1,600 a year are needed of the piece that sits between an M8 cap screw and the inner ring of a track roller. The ring has a 12 mm bore and an 18 mm outside diameter, beyond which the roller turns; the journal inside it ends 0.5 mm below its face, and on half of the rollers the screw stands 0.75 mm off the ring's centre. The screw's head is 13 mm across and clamps with about 15 kN. The screw is 45 mm long, passes 29 mm of bush and ring, and must still find at least 10 mm of thread.

On its own the screw's head would overlap the 12 mm bore by half a millimetre at best. The cap spreads that load. At 16 mm across it covers 2 mm of a centred ring all round, and about 1.2 mm of an offset one at its narrowest; on the other side it still stays about 0.2 mm inside the part that turns. The contact is 88 mm², so 15 kN presses with 170 MPa.

It has to bridge the open bore without dishing, which an ordinary thin washer would not do. With 4 mm of thickness, the shear round the bore's edge is 15,000 / (π x 12 x 4) = 99 MPa, and 12 mm of the screw is left for the thread. Dishing is a matter of bending: the head presses at a mean radius of 5.6 mm and the ring answers at 7 mm, so the cap's section on each side of the hole takes 15,000 x 1.4 / (2π) = 3,340 N mm. Fully yielded, that section of 3.9 x 4 mm needs 3,340 / (3.9 x 4² / 4) = 214 MPa, or about 220 MPa with its chamfers taken off, against about 375 MPa for drawn free-cutting bar. The hole's edge may yield a little, but the cap doesn't fold; a 1.6 mm washer would need over 1,300 MPa.

It is turned, drilled 8.2 mm and parted from free-cutting bar. The clamping face is then faced in a second chucking, because a parted face may be dished or out of square, and would tilt the ring. The outer edge and the hole are chamfered on the head's side only, so the clamping face keeps its full width. The hole's chamfer is 0.6 mm at 45 degrees, 9.4 mm across, because the fillet under the head of an M8 cap screw can reach 9.2 mm across: the head would ride on the edge of a sharp 8.2 mm hole and not sit flat.

The part in OpenSCAD (millimetres):

```openscad
// Roller cap. Thick washer that carries the screw's load to the roller's inner ring

$fn = 96;

LEAD_IN = 0.5;
CAP_D = 16;
CAP_T = 4;
CAP_HOLE = 8.2;
CAP_SINK = 0.6;  // clears the fillet under the screw's head, up to 9.2 across

r = CAP_D / 2;
c = LEAD_IN;

// Half section of (radius, z), revolved about z
rotate_extrude()
    polygon([
        [CAP_HOLE / 2, 0],
        [r, 0],
        [r, CAP_T - c],
        [r - c, CAP_T],
        [CAP_HOLE / 2 + CAP_SINK, CAP_T],
        [CAP_HOLE / 2, CAP_T - CAP_SINK]
    ]);
```
